A robot's turret turns on a hollow, oil-filled reducer. This part keeps the oil away from the cables that rise through its centre. Heights count upward from the reducer's output face, which is screwed to the base.

- It is held in the reducer's fixed carrier: bore 60 mm, from 0 to 31.
- Below the carrier, the base has a recess 81 mm across and 4 deep.
- From 31 to 84 the reducer's input shaft, bore 62 mm, spins round it at up to 1,100 rpm.
- A 58 x 80 x 8 lip seal in the turret runs on it from 112 to 120, at up to 30 rpm. The part enters this seal from below.
- Wash water can stand above the seal up to 120 before it drains.
- Two bundles, about 16 and 12 mm thick, pass through and twist ±180°.
- A plastic bush, 48 mm inside, is pushed 8 mm into the top of the bore once the part is through the seal. The bundles bend over it, not over the steel edge.
- 400 a year.

The part is a flanged tube, turned from C45 steel tube. Its bore is turned too, to 52 H8: the bush is only 0.07 mm over size, and the bore of a drawn tube can be out by more than that. The 52 mm bore leaves a wall of 3 mm under the seal, and even the 48 mm in the bush leaves the two bundles, 28 mm side by side, room to twist.

A flange, 80 mm across and 3.8 thick, from -3.8 to 0, lies in the base's recess and stops the tube as it is pressed in. It has 0.2 mm of play in the recess's depth. A 4 mm flange would have none, and one made 0.1 mm too thick would hold the reducer's output face off the base. The seat is 60.03 mm, so it is 0.03 tight in the carrier.

Above the seat the tube drops to 58 mm. The seal track therefore passes the carrier's bore with 1 mm to spare all round and is not scratched, and the spinning input shaft clears it by 2 mm. Seat and track are ground, and the track is hard chromed against wear by the lip.

The top ends at 129, which is 9 mm above the highest standing water. A 20° cone from 54 to 58 mm, 5.5 long, opens the seal's lip at assembly and ends above the place where the lip runs.

The part in CadQuery (millimetres):

```python
"""Axis 1 cable tube."""

import math
import cadquery as cq

LEAD_IN = 0.5
SEAL_LEAD = 20
TIGHT = 0.03
REDUCER_1_BORE = 60
TUBE_SEAL_1 = (58, 80, 8)

# The flange is 0.2 thinner than the base's recess is deep, so that the reducer's output face seats on the base.
start = -3.8
flange, flange_top = 80, 0
fit, fit_top = REDUCER_1_BORE + TIGHT, 31
seal, top = TUBE_SEAL_1[0], 129
bore = 52
tip = 54
run = (seal - tip) / 2 / math.tan(math.radians(SEAL_LEAD))

# The half section of a turned piece, with a lead-in on every outside corner.
profile = [
    (flange / 2 - LEAD_IN, start),
    (flange / 2, start + LEAD_IN),
    (flange / 2, flange_top - LEAD_IN),
    (flange / 2 - LEAD_IN, flange_top),
    (fit / 2, flange_top),
    (fit / 2, fit_top - LEAD_IN),
    (fit / 2 - LEAD_IN, fit_top),
    (seal / 2, fit_top),
    (seal / 2, top - run),
    (tip / 2, top),
    (bore / 2 + LEAD_IN, top),
    (bore / 2, top - LEAD_IN),
    (bore / 2, start + LEAD_IN),
    (bore / 2 + LEAD_IN, start),
]

result = (
    cq.Workplane("XZ")
    .polyline(profile)
    .close()
    .revolve(360, (0, 0, 0), (0, 1, 0))
)
```
